In a drone's motor, two ball bearings (12 x 24 x 6 mm) carry a 12 mm steel shaft inside an aluminium post. Something must keep their inner rings apart.

- Distance between the facing sides of the bearings: 22 mm.
- Inner rings: 12 mm bore, 15.8 mm outside. Seals begin beyond that and must not be touched.
- Bore of the fixed post between the bearings: 20.5 mm.
- A screw in the shaft clamps the rotor, both inner rings and this part together with about 4 kN.
- The upper outer ring rests on a wave spring, which sets the preload and follows small errors in length at assembly; the outer rings are then bonded in place.
- The post warms up in flight; the preload should not drift with it.
- It turns with the shaft, at up to 4170 rpm.
- Required: 1,200 a year.

The warm post decides the material. It is aluminium, and the outer rings sit in it. A spacer of aluminium grows at the same rate, so the inner rings move apart with the outer ones and the preload hardly changes. Steel would lag behind.

It is a plain ring, turned from bar and parted off at 22 mm. The outside is 15 mm, which bears on the inner rings but stays 0.4 mm inside their edge all round, clear of the seals. The 12.2 mm bore slides over the shaft.

That leaves 59.8 mm² of metal. Under 4 kN the stress is 67 MPa, about a quarter of yield. The length needs no grinding, because the wave spring takes up its scatter; the two end faces do have to be parallel, or they would tilt the rings.

The model, in FreeCAD:

```python
"""Bearing spacer. Stands between the inner rings; the wave spring takes up the scatter of its length, and it grows with the post when warm."""

import FreeCAD as App
import Part
from FreeCAD import Vector

POST_TOP = 43
BEARING_W = 6
LOWER_BEARING_Z = 9
UPPER_BEARING_Z = POST_TOP - BEARING_W
SPACER_D, SPACER_BORE, SPACER_L = 15, 12.2, UPPER_BEARING_Z - LOWER_BEARING_Z - BEARING_W

spacer = Part.makeCylinder(SPACER_D / 2, SPACER_L)
spacer = spacer.cut(Part.makeCylinder(SPACER_BORE / 2, SPACER_L))

result = spacer
Part.show(result)
```
